This link joins hip and knee of a 3.3 kg walking robot. Datum: centre of the hip's pitch axis, x along it, toes toward −y.
- Hip: horn and idler faces at x = ±24 mm, 28 mm across, M2.5 threads on a 22 mm circle, 10 mm hubs 2 mm proud. The hip's servos enter from above.
- A servo ahead of the axis sweeps a 78 mm radius as the thigh swings 45° each way.
- Knee axis: 192 mm below. Its servo is 34 mm over the flanges, 40.2 mm deep and reaches 48.1 mm up from that axis, with M2.5 threads 17.3 mm either side at 18 and 40 mm up, and 11 mm either side at 45.3 mm. Its raised faces, 28.6 mm deep and 41 mm over both, reach 42.5 mm up; horn (at +x) and idler are as at the hip. The socket for its lead is at the back, 29 mm up.
- The shank's cheeks pass 24.6 mm out, and reach up to 27 mm above the knee axis as it bends.
- Three 3 mm leads enter at the back; one plugs into the knee servo, two run on.
- 6 N m stall at each joint. Low weight matters.
- 10 a year.

A hollow limb carries the load and hides the leads in one piece. ABS keeps it light, and printing it on its back runs the layers along the limb, where bending pulls. The skin is 1.6 mm in the middle and thickens toward the rim at the hip.

At the hip two solid cheeks take horn and idler, with grooves open upward for the hubs. The front is cut down to 66 to 76 mm below the axis, so that the rim passes under the forward servo. Seven fitted screws at the horn bear 7.8 MPa at stall in 4 mm of plastic.

The knee servo stands in a pocket and is screwed to one wall; the other stands 0.5 mm off, so the print doesn't squeeze it. Outside, flats at 21.8 mm leave room for screw heads under the shank's cheeks, and run up to 49 mm above the knee axis, past the highest screws, then curve outward over the next 6 mm. A hole in the back, slots for a tie, a channel behind the servo and a window serve the leads.

The part in CadQuery (millimetres):

```python
"""Thigh."""

import math
import cadquery as cq

THIGH = 192
SERVO_W = 40.2
SERVO_TAIL = 48.1
SERVO_FLANGE = 17
RAISED_W, RAISED_TAIL, WAIST_W = 28.6, 42.5, 32
SIDE_X = 17.3
MID_ROW = -18
LOW_ROW = -40
TAIL_X, TAIL_ROW = 11, -45.3  # the servo's flange holes at its end
SOCKET_ROW = -29
HORN_FACE = 24
HORN_D = 28
HORN_PCD = 22
HUB_D = 10
HUB_H = 2
M25_CBORE = 5.4
CBORE_L = 22
M25_FIT = 2.55  # drilled to the screws' own size in a jig: they clock a link to its horn, and carry the torque as pins
TIE_W, TIE_T, TIE_HEAD = 2.5, 1, (4.5, 3.5, 4)  # cable tie
LEAD = 3
LEAD_PITCH = 3.2
RING_GRIP = 4
GROOVE_W, GROOVE_H, FLARE = HUB_D + 0.4, HUB_H + 0.4, 4  # passes the hub as a fork slides on
LEAD_IN = 0.6
LEAD_L = 2
EDGE_BREAK = 0.3
POCKET_PLAY = 0.3
WALL = 3
SKIN, SKIN_RUN = 1.6, 40  # the curved shells between rims, cheeks and floors are four beads thick; a limb's wall runs out into them over that length
RAISED_GAP = RAISED_W + 2 * POCKET_PLAY
THIGH_BUNDLE = 3 * LEAD_PITCH  # room in the ties
THIGH_ROWS = [(20, 34, -40, 44), (0, 35, -41, 45), (-20, 36, -42, 45), (-40, 37, -42, 45), (-58, 38, -42, 45), (-75, 38.5, -42, 44), (-90, 38, -41.5, 42.5),
              (-105, 37, -39, 39), (-120, 35, -34.5, 34), (-135, 33, -31, 30.5), (-150, 32.5, -31, 30.5), (-166, 32.5, -31.5, 30.5), (-183, 32.5, -32, 30.5)]
LIMB_FULL = 2.3
HIP_FORK, HIP_FORK_L, HIP_CHEEK_R, HIP_CHEEK_COVE = 55, 52, 18, 5
THIGH_FRONT_CUT = [(-29, -66), (-48, -76)]  # y, z: clears the corner of the servo ahead of the hip's axis
THIGH_BACK_CUT = [(29, -37), (48, -46)]
KNEE_FLAT, KNEE_FLAT_TOP, KNEE_COVE, LIP_R = 21.8, -137, 6, 2
THIGH_ROOM = [(HIP_FORK / 2, -10), (HIP_FORK / 2, -20), (31, -45), (32, -76), (48, -110), (48, -118), (18, -139)]  # x, z
THIGH_THIN = (-THIGH, -95)  # the wall is a skin between these heights
KNEE_PLAY = 0.5  # the servo is screwed to the wall on its horn's side, and stands so far off the other
LEAD_WAY_W, LEAD_WAY_Y, LEAD_WAY_TOP, PLUG_WINDOW = 14, 27.5, -122, (16, 20, 4)
LEAD_HOLE, LEAD_HOLE_AT = (16, 20, 5), (13, -64)
THIGH_TIE_AT, THIGH_TIE_LEAN = (0, 39.6, -95), 12


def pairs(*rows):
    """The servo's flange holes in these rows."""
    return [(side * (TAIL_X if row == TAIL_ROW else SIDE_X), row) for row in rows for side in (-1, 1)]


def ring():
    """The holes of a horn; in a fork the first lies over the hub's groove, and takes no screw."""
    return [(HORN_PCD / 2 * math.sin(k * math.pi / 4), HORN_PCD / 2 * math.cos(k * math.pi / 4)) for k in range(1, 8)]


def oval(z, half, y0, y1, full):
    """A closed outline at height z. full: 2 an ellipse, more is squarer."""
    points = []
    for k in range(32):
        c, s = -math.sin(k * math.pi / 16), math.cos(k * math.pi / 16)
        r = (abs(c) ** full + abs(s) ** full) ** (-1 / full)
        points.append(cq.Vector(half * r * c, (y0 + y1) / 2 + r * s * (y1 - y0) / 2, z))
    return cq.Wire.assembleEdges([cq.Edge.makeSpline(points, periodic=True, parameters=list(range(33)))])


def limb(rows):
    """The outside of the thigh, or the room in it."""
    return cq.Workplane(obj=cq.Solid.makeLoft([oval(*row, LIMB_FULL) for row in rows]))


def hollow(rows, thin):
    """Rows of the room in a limb, whose wall thins to the skin between two heights."""
    away = [min(max(thin[0] - z, z - thin[1], 0) / SKIN_RUN, 1) for z, *_ in rows]
    walls = [SKIN + (WALL - SKIN) * math.sin(share * math.pi / 2) ** 2 for share in away]
    return [(z, half - wall, y0 + wall, y1 - wall) for (z, half, y0, y1), wall in zip(rows, walls)]


def brick(x, y, z):
    """A box between the bounds x, y and z."""
    return cq.Workplane("XY").box(x[1] - x[0], y[1] - y[0], z[1] - z[0], centered=False).translate((x[0], y[0], z[0]))


def curves(body, low, high):
    """The curved edges in a limb's skin, between two heights."""
    return body.edges("%BSPLINE").filter(lambda e: low < e.positionAt(0.5).z < high)


def about(width):
    return -width / 2, width / 2


def horn_seat(side, mouth):
    """What a cheek leaves free for a horn or idler: fitted holes with counterbores, and the hub's groove, which opens at height mouth."""
    def plane(depth):
        return cq.Workplane(cq.Plane((side * (HORN_FACE + depth), 0, 0), (0, side, 0), (side, 0, 0)))

    half, start = GROOVE_W / 2, mouth - 1
    holes = plane(0).pushPoints(ring()).circle(M25_FIT / 2).extrude(RING_GRIP)
    cbores = plane(RING_GRIP).pushPoints(ring()).circle(M25_CBORE / 2).extrude(CBORE_L)
    hub = plane(-1).circle(half).extrude(GROOVE_H + 1)
    groove = (
        plane(-1)
        .polyline([(-half, 0), (half, 0), (half, start), (half + FLARE, start + FLARE), (-half - FLARE, start + FLARE), (-half, start)])
        .close()
        .extrude(GROOVE_H + 1)
    )
    return holes.union(cbores).union(hub.union(groove))


def horn_pad(side, height):
    """The raised face on the inside of a cheek; its flank leads the horn in."""
    return cq.Workplane(obj=cq.Solid.makeCone(
        HORN_D / 2 + 0.5, HORN_D / 2 + 0.5 + min(height, 2), height, cq.Vector(side * HORN_FACE, 0, 0), cq.Vector(side, 0, 0)))


def tie_way(width, post):
    """Two slots for a cable tie, and the post of that thickness between them, whose face is y = 0."""
    slot, high = TIE_T + POCKET_PLAY, TIE_W + 2 * POCKET_PLAY
    return brick(about(width + 2 * slot), (-LEAD, post + TIE_HEAD[1]), about(high)).cut(brick(about(width), (0, post), about(high)))


end, roof = THIGH_ROWS[-1][0], SERVO_TAIL + POCKET_PLAY - THIGH
reach = THIGH_BACK_CUT[-1][0]

# the cheeks stay solid, and run out into the wall
room = limb(hollow(THIGH_ROWS, THIGH_THIN)).intersect(
    cq.Workplane("XZ", origin=(0, reach, 0))
    .polyline([(side * x, z) for side in (1, -1) for x, z in THIGH_ROOM[::side]])
    .close()
    .extrude(2 * reach)
)

# the cheeks rise from the rim in coves, and their edges are rounded
cheeks = (
    cq.Workplane("YZ", origin=(-reach, 0, 0))
    .polyline([(-HIP_CHEEK_R, 0), *THIGH_FRONT_CUT, (-reach, end - 1), (reach, end - 1), *THIGH_BACK_CUT[::-1], (HIP_CHEEK_R, 0)])
    .threePointArc((0, HIP_CHEEK_R), (-HIP_CHEEK_R, 0))
    .close()
    .extrude(2 * reach)
    .edges("|X")
    .filter(lambda e: abs(e.Center().y) < reach - 1)
    .fillet(HIP_CHEEK_COVE)
)
thigh = limb(THIGH_ROWS).faces("<Z").edges().fillet(LIP_R).intersect(cheeks)
thigh = curves(thigh, THIGH_FRONT_CUT[-1][1], HIP_CHEEK_R + 1).fillet(LIP_R)
thigh = thigh.cut(room)

# the rim's inner edge, where the leads pass
cheek_faces = cheeks.shells().val()


def on_rim(edge):
    """Whether an edge lies where the room breaks through the cheeks' outline."""
    middle = cq.Vertex.makeVertex(*edge.positionAt(0.5).toTuple())
    return cheek_faces.distance(middle) < 0.01 and room.val().distance(middle) < 0.01


thigh = curves(thigh, THIGH_FRONT_CUT[-1][1], THIGH_ROOM[1][1]).filter(on_rim).chamfer(EDGE_BREAK)

thigh = thigh.cut(brick(about(HIP_FORK), about(HIP_FORK_L), (-HIP_CHEEK_R, 2 * HIP_CHEEK_R)))
for side in (1, -1):
    thigh = thigh.union(horn_pad(side, HIP_FORK / 2 - HORN_FACE)).cut(horn_seat(side, HIP_CHEEK_R))

# flats, pocket and windows for the knee servo
flat = cq.Workplane("XY").box(reach, 2 * reach, 2 * reach).edges("|Y").fillet(KNEE_COVE)
for side in (1, -1):
    thigh = thigh.cut(flat.translate((side * (KNEE_FLAT + reach / 2), 0, KNEE_FLAT_TOP - reach)))
thigh = (
    curves(thigh, end + LIP_R + 1, KNEE_FLAT_TOP + 1)
    .filter(lambda e: abs(e.positionAt(0.5).x) > KNEE_FLAT - 1)
    .fillet(LIP_R)
)
near, far = SERVO_FLANGE, -SERVO_FLANGE - KNEE_PLAY
thigh = thigh.cut(
    cq.Workplane("XZ", origin=(0, SERVO_W / 2 + POCKET_PLAY, 0))
    .polyline([(far, roof), (far, end + LEAD_L), (far - LEAD_IN, end), (near + LEAD_IN, end), (near, end + LEAD_L), (near, roof)])
    .close()
    .extrude(SERVO_W + 2 * POCKET_PLAY)
)
thigh = thigh.cut(brick(about(2 * reach), about(RAISED_GAP), (end, RAISED_TAIL + POCKET_PLAY - THIGH)))
thigh = thigh.cut(
    cq.Workplane("YZ", origin=(SERVO_FLANGE, 0, -THIGH))
    .pushPoints([(y, -row) for y, row in pairs(MID_ROW, LOW_ROW, TAIL_ROW)])
    .circle(M25_FIT / 2)
    .extrude(KNEE_FLAT - SERVO_FLANGE)
)

# the leads enter at the back, are tied to its wall and run down behind the knee servo, whose plug has a window
thigh = thigh.cut(brick(about(LEAD_WAY_W), (WAIST_W / 2, LEAD_WAY_Y), (end, LEAD_WAY_TOP)))
for (width, height, corner), (x, z) in ((LEAD_HOLE, LEAD_HOLE_AT), (PLUG_WINDOW, (0, -THIGH - SOCKET_ROW))):
    window = cq.Workplane("XY").box(width, reach, height).edges("|Y").fillet(corner)
    thigh = thigh.cut(window.translate((x, reach / 2, z)))
thigh = thigh.cut(tie_way(THIGH_BUNDLE, SKIN).rotate((0, 0, 0), (1, 0, 0), -THIGH_TIE_LEAN).translate(THIGH_TIE_AT))

result = thigh
```
